- Tightens a hinged pipe clamp by gloved fingers alone: 1 N m, which puts 1,000 N in the bolt.
- Datum: the nut's seat, on the bolt's axis.
- Bolt: steel, M5 x 0.8, 6g. Its end stands up to 21.7 mm above the seat.
- Beneath: a loose steel washer, 11.1 mm outside, 5.2 mm bore.
- Beside it: the clamp's ring, a cylinder of 35.5 mm radius. Its axis is 39 mm to the side of the bolt and 14.3 mm below the seat. The nut must clear it through a whole turn.
- Room: 25 mm across as it turns; no higher than 21 mm, the top of the ring.
- Stays on during bakes at 150 °C, under load.
- Quantity: 50,000 a year, one per clamp.

Bakes at 150 °C under load rule out zinc, which would creep, so the nut is die cast in aluminium A380 and nickel plated.

The wings span 22.5 mm and rise 19.5 mm, inside both room limits. Their outer edges start narrow at the foot and curve outward, following the ring as it falls away, and clear it by more than 2 mm. Above the hub they stand 7.6 mm apart, so the 5 mm bolt can rise between them.

Each wing is 3 mm thick and has a 0.5 mm recess in each face for the fingertips. Pressing about 8 mm from the axis, each finger gives 1,000 / 16 = 63 N. Away from the wings' mid-plane, where the die parts, the wings narrow and the recesses widen, so that both draw.

The hub is 8.5 mm high, or 1.7 thread diameters, as the thread is cut in soft metal. It tapers from 8.5 mm at the seat to 6.5 mm at the top.

The model, in CadQuery:

```python
"""Wing nut."""

import cadquery as cq

CORE_DRAFT = 2
THREAD_D = 5
HUB_D, HUB_TOP_D, HUB_H = 8.5, 6.5, 8.5
WING_SPAN, WING_GAP, WING_H, WING_T = 22.5, 7.6, 19.5, 3
WING_ROOT, WING_WAIST, NOTCH_Z = (2, 0.3), (9.1, 9.5), 8.3
WING_R, WING_EDGE_R = 1, 0.6
RECESS_X, RECESS_TOP, RECESS_FOOT = 5.2, 17.6, 11.4
RECESS_TOP_W, RECESS_FOOT_W, RECESS_ARC = 4.4, 2.1, 7
RECESS_R, RECESS_DEPTH, RECESS_DRAFT = 1.2, 0.5, 40


def nut_casting():
    # One face of one wing
    tip = (WING_SPAN / 2, WING_H)
    wing_outline = (
        cq.Workplane("XY")
        .moveTo(*tip)
        .lineTo(WING_GAP / 2, WING_H)
        .lineTo(WING_GAP / 2, NOTCH_Z)
        .lineTo(0, NOTCH_Z)
        .lineTo(*WING_ROOT)
        .threePointArc(WING_WAIST, tip)
        .close()
    )
    wing = cq.Sketch().face(wing_outline.val()).vertices().fillet(WING_R)
    nut = (
        cq.Workplane("XZ")
        .placeSketch(wing)
        .extrude(WING_T / 2, taper=CORE_DRAFT)
        .faces("<Y")
        .edges()
        .fillet(WING_EDGE_R)
    )

    # Its finger recess
    foot, top = (RECESS_X + RECESS_FOOT_W, RECESS_FOOT), (RECESS_X + RECESS_TOP_W, RECESS_TOP)
    recess_outline = (
        cq.Workplane("XY")
        .moveTo(*top)
        .lineTo(RECESS_X, RECESS_TOP)
        .lineTo(RECESS_X, RECESS_FOOT)
        .lineTo(*foot)
        .radiusArc(top, -RECESS_ARC)
        .close()
    )
    recess = cq.Sketch().face(recess_outline.val()).vertices().fillet(RECESS_R)
    nut = nut.cut(
        cq.Workplane("XZ")
        .workplane(offset=WING_T / 2)
        .placeSketch(recess)
        .extrude(-RECESS_DEPTH, taper=RECESS_DRAFT)
    )
    nut = nut.mirror("XZ", union=True).mirror("YZ", union=True)

    # Hub
    hub = (
        cq.Workplane("XZ")
        .polyline([(0, 0), (HUB_D / 2, 0), (HUB_TOP_D / 2, HUB_H), (0, HUB_H)])
        .close()
        .revolve(360, (0, 0), (0, 1))
    )
    return nut.union(hub)


result = nut_casting().faces("<Z").workplane(origin=(0, 0, 0)).hole(THREAD_D)
```
